All cables from the cabinet enter a welding robot through a panel on the sloping rear of its base. The slope is a flat face of 290 x 170 mm with a 224 x 104 mm opening in its middle, which is the origin, and M5 threads at (±122, ±60) and (0, ±60). Two bulkhead sockets go on the panel. One at (62, -22) needs a 66 x 36 mm cut-out and M4 screws 83 x 32 mm apart; the other at (-62, -22) needs 53 x 36 mm and screws 70 x 32 mm apart. Behind it hangs a board on three M3 screws at (-69, 28), (0, 28) and (69, 28), whose six push buttons, 20 mm apart and centred on (0, 36), are worked from outside through 7 mm rubber boots. It needs an earth thread, stands in spatter, and gets tugged whenever someone pulls a plug. We build 1,000 a year.

Every feature is a hole through a flat sheet, so laser cutting makes it without a tool of its own, and only the M4 and M5 threads are tapped afterwards. Mild steel at 4 mm is stiff enough for plugs being pulled, and it gives the M4 socket screws more than five turns of thread, so no nuts have to be held behind the panel.

At 264 x 140 mm the plate overlaps the opening by 20 mm at the sides and 18 mm above and below. That is room for the six 5.5 mm screw holes and a band of sealant. The corners are rounded to 8 mm.

The earth thread, M5, goes at (94, 30), beyond the end of the board, where a ring terminal can be reached. The plate is tumbled to take the burrs off and then painted, with the earth point left bare.

The model, in CadQuery:

```python
"""Connector plate."""

import cadquery as cq


def both_sides(*spots):
    return [(x, side * y) for x, y in spots for side in (1, -1)]


CLEARANCE = {3: 3.4, 4: 4.5, 5: 5.5, 6: 6.6, 8: 9, 10: 11, 16: 18.5}
PANEL = (264, 140, 4)  # connector plate on the rear slope
PANEL_SCREWS = both_sides((-122, 60), (0, 60), (122, 60))
SOCKETS = {"Panel socket": ((62, -22), 83, 66), "Signal socket": ((-62, -22), 70, 53)}
BUTTONS = [(-50 + 20 * k, 36) for k in range(6)]
BRAKE_BOARD_AT = (0, 28)
BRAKE_BOARD_HOLES = [(-69, 0), (0, 0), (69, 0)]
PANEL_EARTH_AT = (94, 30)


def brake_board_holes():
    return [(x + BRAKE_BOARD_AT[0], y + BRAKE_BOARD_AT[1]) for x, y in BRAKE_BOARD_HOLES]


width, height, thick = PANEL
plate = (
    cq.Workplane("XY")
    .box(width, height, thick, centered=(True, True, False))
    .edges("|Z")
    .fillet(8)
    .faces(">Z")
    .workplane(origin=(0, 0, 0))
    .pushPoints(PANEL_SCREWS)
    .hole(CLEARANCE[5])
    .pushPoints(BUTTONS)
    .hole(7)
    .pushPoints([PANEL_EARTH_AT])
    .hole(5)
    .pushPoints(brake_board_holes())
    .hole(CLEARANCE[3])
)

for (x, y), screw_pitch, cut_out in SOCKETS.values():
    socket = cq.Workplane("XY", origin=(x, y, 0))
    opening = socket.box(cut_out, 36, thick, centered=(True, True, False)).edges("|Z").fillet(3)
    screws = (
        cq.Workplane("XY", origin=(x, y, 0))
        .rarray(screw_pitch, 32, 2, 2)
        .circle(4 / 2)
        .extrude(thick)
    )
    plate = plate.cut(opening).cut(screws)

result = plate
```
